We need a stand that holds an electrical wall box above the shelf of a wheeled welding cart. Take the shelf's top as height 0, the box's middle as x = 0 and its door face as y = 0, with y running back.

The box is 300 mm wide, 200 deep and 400 high, weighs about 13 kg wired, and its underside sits at height 86. It has two 5.5 mm holes in its floor at x = ±100, y = 75, and its screws are driven from inside the box. The door is 20 mm deep, reaches down to the box's underside and swings outward; nothing may catch it. The shelf is 1.9 mm steel and can be welded to. An M5 earth boss goes on the rear face at x = -120, height 30. The cart is wheeled over door sills. 100 a year.

The box needs a flat seat 86 mm up and two threads that nobody has to hold from below. One strip of 2.28 mm S235, laser cut and bent twice into an upside-down U, gives both. Its two legs stand on the shelf and are welded along their full 300 mm, so the stand can't rock when the cart crosses a sill.

The front leg stands at y = 23, which is 3 mm behind the door's 20 mm lip, so the door swings free. The rear leg is flush with the box's back at y = 200 and offers a flat face for the earth boss.

The top has two 6.4 mm holes at x = ±100 for self-clinching M5 nuts, pressed in from below. The ends stay open: 13 kg on two full-width legs doesn't call for more walls. The stand is powder coated together with the frame it is welded to.

The model, in CadQuery:

```python
"""Box riser. The black stand under the electrical box; box = False would give the one under the cart's robot controller.

Drawn in the cart's coordinates: the brief's zero point (box's middle, door face, shelf's top) is at x = 773, y = -430, z = 256.9. The axes point the same way.
"""

import math
import cadquery as cq

CLEAR = {2.5: 2.9, 3: 3.4, 4: 4.5, 5: 5.5, 6: 6.6, 8: 9, 10: 11}
CLINCH_D = 6.4
SHELF_T = 1.9
PANEL_T = 2.28
FLOOR_Z = 235
LOW_TUBE = (40, 20, 3)
BAY_FRONT = -430
BOX_X, BOX, BOX_Z, DOOR_LIP = 773, (300, 400, 200), 343, 20
CONTROLLER_X, CONTROLLER, CONTROLLER_Z, CONTROLLER_SCREW = 1235, (410, 277, 370), 360, (160, 100)
SHELF_Z = FLOOR_Z + LOW_TUBE[1] + SHELF_T


def bend_radius(t):
    return math.ceil(2 * t) / 2 * (1 if t < 3 else 1.5)


def block(wide, front, back, top, radius):
    """A block standing on the shelf, with its top's front and back edges rounded."""
    return (
        cq.Workplane("XY", origin=(x - wide / 2, front, SHELF_Z))
        .box(wide, back - front, top - SHELF_Z, centered=False)
        .edges("|X and >Z")
        .fillet(radius)
    )


def controller_screws():
    middle = BAY_FRONT + CONTROLLER[1] / 2
    return [(CONTROLLER_X - CONTROLLER_SCREW[0], middle - CONTROLLER_SCREW[1]), (CONTROLLER_X - 40, middle + CONTROLLER_SCREW[1])]


def box_screws():
    return [(BOX_X + x, BAY_FRONT + 75) for x in (-100, 100)]


box = True

x, wide, top = (BOX_X, BOX[0], BOX_Z) if box else (CONTROLLER_X, CONTROLLER[0], CONTROLLER_Z)
front, back = (BAY_FRONT + DOOR_LIP + 3, BAY_FRONT + BOX[2]) if box else (BAY_FRONT, BAY_FRONT + CONTROLLER[1])
screws, screw_d = (box_screws(), CLINCH_D) if box else (controller_screws(), CLEAR[6])

riser = block(wide, front, back, top, bend_radius(PANEL_T) + PANEL_T).cut(
    block(wide, front + PANEL_T, back - PANEL_T, top - PANEL_T, bend_radius(PANEL_T))
)
riser = (
    riser.copyWorkplane(cq.Workplane("XY", origin=(0, 0, top)))
    .pushPoints(screws)
    .hole(screw_d, PANEL_T)
)

result = riser
```
